Behind a press, a light curtain stops the slide when somebody reaches in. The floor between the curtain and the die table has to be closed, so that nobody gets in underneath the beams. Distances count from the table's rear face, heights from the bed's top.

- The curtain's housings begin at 459.5 mm, and the lowest beam is at 5 mm height.
- Leave no gap over 8 mm at the table or at the curtain.
- The curtain's two side cheeks are 1,887 mm apart inside.
- At each end the bed carries the outer 90 mm at height 0, from 60 to 95 mm, and the cheeks hold the rear part. Between the ends the bed lies lower, and two ribs of 6.35 mm stand on it, 285 mm either side of the centre.
- A setter of 100 kg may kneel anywhere on it.
- Oil drips from the table and must be able to run down into the bed's trough below its edge.
- One per press, 20 presses a year.

One folded plate closes the whole floor. It is laser cut from mild steel, 4.76 mm thick, and lies on the bed and the ribs. Its top is then just under the lowest beam at 5 mm, so no hand fits in between.

It starts 6 mm from the table, which lets oil through to the trough, and ends 1 mm short of the curtain's housings. In length it fills the space between the cheeks.

The rear edge is folded down, with a lip that reaches 55 mm below the plate. Without it, this long edge would sag under a knee.

Between the ribs the plate spans 564 mm. A setter's 981 N in the middle gives 981 × 564 / 4 = 138 N m, or 81 MPa if the full 452 mm of width shares it. The end bays are longer at the rear, up to 655 mm from a rib to a cheek: there the same sum gives 161 N m, or 94 MPa. The front edge has no lip and will see more, which is to be tested.

The sill is painted together with its ribs and cheeks.

The part in FreeCAD (millimetres):

```python
"""Rear sill.

y counts from the middle of the die table (BOLSTER), whose rear face lies at y = 475, and z from the bed's top.
"""

import math

import FreeCAD as App
import Part
from FreeCAD import Vector

PLATE_5 = 4.76
PLATE_6 = 6.35
INNER_X = 950
BOLSTER = (1850, 950, 230)
SILL_Y = BOLSTER[1] / 2 + 6
REAR_CURTAIN_Y = BOLSTER[1] / 2 + 475
REAR_CURTAIN = (31, 1080, 37)
REAR_SILL_LIP = 55


def bend_radius(thickness):
    return thickness * (1 if thickness < 4 else 1.25)


REAR_SILL_Y = REAR_CURTAIN_Y - REAR_CURTAIN[0] / 2 - PLATE_5 - 1

half = INNER_X - PLATE_6
inside = bend_radius(PLATE_5)
outside = inside + PLATE_5
bend_y = REAR_SILL_Y - inside
bend_z = -inside


def bend_point(radius, angle):
    """Point on the bend, with the angle measured from the rear towards the top."""
    a = math.radians(angle)
    return Vector(-half, bend_y + radius * math.cos(a), bend_z + radius * math.sin(a))


near_start = Vector(-half, SILL_Y, 0)
near_end = Vector(-half, REAR_SILL_Y, -REAR_SILL_LIP)
far_end = Vector(-half, REAR_SILL_Y + PLATE_5, -REAR_SILL_LIP)
far_start = Vector(-half, SILL_Y, PLATE_5)

profile = Part.Wire([
    Part.LineSegment(near_start, bend_point(inside, 90)).toShape(),
    Part.Arc(bend_point(inside, 90), bend_point(inside, 45), bend_point(inside, 0)).toShape(),
    Part.LineSegment(bend_point(inside, 0), near_end).toShape(),
    Part.LineSegment(near_end, far_end).toShape(),
    Part.LineSegment(far_end, bend_point(outside, 0)).toShape(),
    Part.Arc(bend_point(outside, 0), bend_point(outside, 45), bend_point(outside, 90)).toShape(),
    Part.LineSegment(bend_point(outside, 90), far_start).toShape(),
    Part.LineSegment(far_start, near_start).toShape(),
])
sill = Part.Face(profile).extrude(Vector(2 * half, 0, 0))

result = sill
Part.show(result)
```
